- Hand grip for screwing a reagent dispenser on to a GL45 acid bottle. Gloves may be wet. The dispenser's body above must still swivel while this part stays still.
- Heights are from the bottle's rim, on the neck's axis.
- It drives a threaded ring that tapers from 52.5 mm across at -19 mm to 52 mm at +6 mm, where its edge is rounded to 1.5 mm. On the ring's top stand six lugs, 4 x 4 mm and 1.8 mm high, centred on a 22.5 mm radius.
- The body is open below. Its flat rim, 51.5 mm across inside and 55.5 mm outside, lies at +8.5 mm. A 37 mm journal runs up the middle.
- The bottle's shoulder is 50 mm across at -24 mm.
- Tightening takes about 1.5 N·m.
- Acid splashes and vapour, wiping, 15 to 40 °C.
- 3,000 a year.

The part has to pass 1.5 N·m from a wet glove to six lugs. On a plain skirt 57.5 mm across that needs 1500 / 28.75 = 52 N of friction. One wing, standing 6.25 mm out, gives the fingers a face to push instead.

It lies outside the liquid path, so moulded polypropylene will do. The outside is widest 4.5 mm up and tapers both ways, so the mould parts there.

A 2.2 mm web lies over the ring in the 2.5 mm below the body. The 0.3 mm left over lets the body swivel, and the body keeps the collar from lifting off. Six pockets in the web take the lugs with 0.1 mm a side. They go right through, so the two mould halves form them without slides. Each lug carries 1500 / 22.5 / 6 = 11 N on about 3 x 1.8 mm, or 2 MPa.

The bore follows the ring's taper with 0.15 mm a side.

The model, in CadQuery:

```python
"""Collar. z = 0 is its lower edge, 21 mm below the bottle's rim."""

import cadquery as cq

PLAY = 0.3
COLLAR_D = 57.5
COLLAR_H = 29.2
COLLAR_BAND = 4.5
THREAD_START = 2
WING_R, WING_W = 35, 4
NUT_D, NUT_TOP, DOGS, DOG_R, DOG_W = 52, 27, 6, 22.5, 4
BODY_D = 55.5


def turned(profile, arc=360):
    """Revolves (r, z) points about the Z axis."""
    return cq.Workplane("XZ").polyline(profile).close().revolve(arc, (0, 0, 0), (0, 1, 0))


r, top, bore = COLLAR_D / 2, BODY_D / 2, (NUT_D + PLAY) / 2
skin = [(r - 0.6, 0), (r, COLLAR_BAND), (top, COLLAR_H)]

# keyed on the dogs, and shut in between thread ring and housing
piece = turned(
    [*skin, (DOG_R - 1, COLLAR_H), (DOG_R - 1, NUT_TOP), (bore, NUT_TOP), (bore + 0.25, THREAD_START), (bore + 0.7, 0)]
)
piece = piece.edges("%CIRCLE").edges(cq.selectors.RadiusNthSelector(1)).fillet(0.6)

dogs = (
    cq.Workplane("XY", origin=(0, 0, NUT_TOP))
    .polarArray(DOG_R, 0, 360, DOGS)
    .rect(DOG_W + PLAY, DOG_W + 0.2)
    .extrude(COLLAR_H - NUT_TOP)
)
piece = piece.cut(dogs)

# grip wing
root = top - 0.7
wing = (
    cq.Workplane("XY")
    .workplane(offset=COLLAR_BAND)
    .moveTo(-(WING_R + root) / 2, 0)
    .rect(WING_R - root, WING_W)
    .workplane(offset=COLLAR_H - COLLAR_BAND)
    .moveTo(-(WING_R - 1 + root) / 2, 0)
    .rect(WING_R - 1 - root, WING_W - 0.6)
    .loft()
)
piece = piece.union(wing)

# two grooves down the outside, 0.25 mm deep
seam = turned([(x - 0.25, z) for x, z in skin] + [(r + 1, COLLAR_H), (r + 1, 0)], 1)
for side in (89.5, 269.5):
    piece = piece.cut(seam.rotate((0, 0, 0), (0, 0, 1), side))

result = piece
```
